A two-stage gear train between a small motor and a lead screw on the same axis needs a body that fixes its front bearings. Distances are forward from the motor's face, on which a 1 mm plate lies: a 7 mm ball bearing sits on the axis from 6.8 to 9.8 mm, with a 5.7 mm space behind its outer ring for a washer and gear hub. A layshaft, 4.2 mm off the axis and 33 degrees from the line of the motor's screw holes, has a 1.17 mm journal from 5 to 6.3 mm. Two 6.32 mm gears turn between 1 and 5 mm, one on each axis, and loose wires run lengthwise past them, 5.7 mm from the axis, square to the line of the screw holes and on the layshaft's side of it. An M1.6 x 12 screw, 4.5 mm off the axis and opposite the layshaft, enters the motor by 1.5 mm; the plate has a 1.2 mm hole at −38 degrees on an 8.5 mm circle, with a slot opposite. Thrust is 31 N either way. A moulded case takes it, in a slot from 4.9 to 7.4 mm with a radius of 6.25 mm and flats 4.3 mm and, on the wires' side, 4.7 mm from the axis, and on a ledge 0.1 mm in front of the ball bearing. Between the axis and the layshaft, the slot opens on the wires' side to 6.5 mm from the axis, which leaves room for a guard. Everything stays within 7.5 mm of the axis; 30,000 a year.

The centre distance between bearing and layshaft decides whether these tiny teeth mesh, so one metal piece sets both. Zinc die-casting gives thin walls and fine detail at this volume. Only the two fits are cut: the seat is reamed to 6.99 mm, and the journal is drilled in a jig centred in that seat.

A floor 2.2 mm thick holds the journal hole, 1.2 mm in diameter and 1.45 mm deep, and its rim stands in the case's slot. In front, a nose of 8.6 mm diameter leaves 0.8 mm of wall round the bearing, save for a 1.8 mm slot at the long screw. The outer ring backs onto a shoulder; pulled forward, it is held by its press fit and, if that slips, by the case's ledge after 0.1 mm. Behind, a 4 mm high drafted cup clears the gears by 0.14 mm in radius at its tightest.

A 0.7 mm guard curves round the layshaft's gear on the wires' side and keeps the wires out of its teeth. A rib carries the long screw's head at 10.5 mm from the motor. Two 1.15 mm studs, 0.85 mm high, locate the plate and stay below its far face, so the motor seats flat.

The part in FreeCAD (millimetres):

```python
"""Gear housing, drawn with the motor toward +Z: the motor's face is at z = 7.2.

The values ending in _x are stations along the whole drive, where that face is at 47.
"""

from math import cos, radians, sin, tan

import FreeCAD as App
import Part
from FreeCAD import Vector

draft = 1
core_draft = 0.6
bearing_x = 37.2
bearing_d = 7
bearing_w = 3
buffer_room_d = 5.7
bearing_press = 0.01
module = 0.3
pinion_teeth, wheel_teeth, shift = 8, 20, 0.55  # the pinions are shifted out, free of undercut, and the wheels in
tip_gap = 0.05
centres = module * (pinion_teeth + wheel_teeth) / 2
wheel_d = 2 * (centres - tip_gap) - module * (pinion_teeth + 2 * (shift - 1.25))
lay_angle = 33
journal_d = 1.2
journal_deep = 1.45
gear_plate_r, gear_plate_t, gear_plate_front, gear_plate_back = 6.2, 1, 4.2, 4.6
nose_d, floor_t, cup_r, cup_h = 8.6, 2.2, 5.1, 4
gear_gap, guard_t = 0.2, 0.7  # the guard walls the wires off from the layshaft wheel
stud_d = 1.2
stud_play = 0.05
stud_circle, stud_angle = 8.5, -38
gearbox_screw_l = 12
gearbox_head_d = 3.2
gearbox_clear_d = 1.7
motor_x = 47
motor_d = 12
motor_holes = 9
motor_thread_l = 1.5
gear_plate_x = motor_x - gear_plate_t
cup_x = gear_plate_x - cup_h
floor_x = cup_x - floor_t
gearbox_screw_x = motor_x + motor_thread_l - gearbox_screw_l
gear_room_r = wheel_d / 2 + gear_gap


def polar(r, angle):
    return r * cos(radians(angle)), r * sin(radians(angle))


def corners(x0, x1, y0, y1, z):
    return [Vector(x0, y0, z), Vector(x1, y0, z), Vector(x1, y1, z), Vector(x0, y1, z)]


def turned(*profile):
    """A solid of revolution about Z through (diameter, z) points."""
    points = [Vector(d / 2, 0, z) for d, z in profile]
    face = Part.Face(Part.makePolygon(points + points[:1]))
    return face.revolve(Vector(0, 0, 0), Vector(0, 0, 1), 360)


journal_at = polar(centres, lay_angle)
studs_at = [polar(stud_circle / 2, stud_angle + half_turn) for half_turn in (0, 180)]
gearbox_screw_at = (-motor_holes / 2, 0)


def drafted_box(x0, x1, y0, y1, stop, taper=core_draft):
    """A rectangle raised from z = 0 to z = stop, drawing in by the taper."""
    inset = abs(stop) * tan(radians(taper))
    wires = []
    for points in (corners(x0, x1, y0, y1, 0), corners(x0 + inset, x1 - inset, y0 + inset, y1 - inset, stop)):
        wires.append(Part.makePolygon(points + points[:1]))
    return Part.makeLoft(wires, True, True)


def drafted_round(radius, stop, taper=core_draft):
    """A circle raised from z = 0 to z = stop, drawing in by the taper."""
    return Part.makeCone(radius, radius - stop * tan(radians(taper)), stop)


def flatted_round(radius, stop, taper=core_draft):
    """The body of the gearbox: a round between two flats, the one at +Y on the wires' side."""
    flats = drafted_box(-motor_d, motor_d, -gear_plate_front, gear_plate_back, stop, taper)
    return drafted_round(radius, stop, taper).common(flats)


def slot(r, z):
    """The outline, at height z, that reaches from the axis round the gearbox screw."""
    x = gearbox_screw_at[0]
    return Part.Wire([
        Part.Arc(Vector(0, -r, z), Vector(r, 0, z), Vector(0, r, z)).toShape(),
        Part.LineSegment(Vector(0, r, z), Vector(x, r, z)).toShape(),
        Part.Arc(Vector(x, r, z), Vector(x - r, 0, z), Vector(x, -r, z)).toShape(),
        Part.LineSegment(Vector(x, -r, z), Vector(0, -r, z)).toShape(),
    ])


def screw_rib(width, stop, taper=core_draft):
    """A rib that reaches from the axis round the gearbox screw, from z = 0 to z = stop."""
    inset = abs(stop) * tan(radians(taper))
    return Part.makeLoft([slot(width / 2, 0), slot(width / 2 - inset, stop)], True, True)


bearing_seat_z = (bearing_x - floor_x, bearing_x + bearing_w - floor_x)


def bearing_core():
    """The bearing's seat as cast, with its lead-in and with stock for the reamer."""
    (front, back), d = bearing_seat_z, bearing_d - 0.3
    return turned((0, front - 1), (bearing_d + 0.5, front - 1), (bearing_d + 0.4, front), (d + 0.1, front + 0.3), (d, back), (0, back))


def housing_casting():
    """The gear housing as cast; it parts at the floor's front face, z = 0."""
    top, way_w = floor_t + cup_h, gearbox_clear_d + 0.1
    x, y = journal_at
    guard = drafted_round(gear_room_r + guard_t, top).translated(Vector(x, y, 0))
    guard = guard.common(drafted_box(x - 2 * centres, x, y, y + 2 * centres, top))

    body = flatted_round(gear_plate_r, floor_t)
    for part in (
        flatted_round(cup_r, top, draft),
        screw_rib(gearbox_head_d + 0.1, top),
        guard,
        turned((0, 0), (nose_d, 0), (nose_d - 0.1, bearing_seat_z[0]), (0, bearing_seat_z[0])),
        screw_rib(gearbox_head_d + 0.1, gearbox_screw_x - floor_x),
    ):
        body = body.fuse(part).removeSplitter()

    gear_room = turned((0, floor_t), (2 * gear_room_r - 0.15, floor_t), (2 * gear_room_r + 0.15, top), (0, top))
    for at in ((0, 0), journal_at):
        body = body.cut(gear_room.translated(Vector(*at, 0)))
    body = body.cut(turned((0, 0), (buffer_room_d, 0), (buffer_room_d + 0.1, floor_t), (0, floor_t)))
    for end in (gearbox_screw_x - floor_x, top):
        body = body.cut(screw_rib(way_w, end, -core_draft))
    body = body.cut(bearing_core())

    d = stud_d - stud_play
    stud = turned((0, 0), (d, 0), (d, gear_plate_t - 0.45), (d - 0.4, gear_plate_t - 0.15), (0, gear_plate_t - 0.15))
    for at in studs_at:
        body = body.fuse(stud.translated(Vector(*at, top)))
    return body.removeSplitter()


def make_gear_housing():
    body = housing_casting()
    body = body.cut(Part.makeCylinder((bearing_d - bearing_press) / 2, bearing_w, Vector(0, 0, bearing_seat_z[0])))
    journal = turned((0, 0), (journal_d, 0), (journal_d, -journal_deep), (0, -journal_deep - 0.3 * journal_d))
    body = body.cut(journal.translated(Vector(*journal_at, floor_t)))
    return body.removeSplitter()


result = make_gear_housing()
Part.show(result)
```
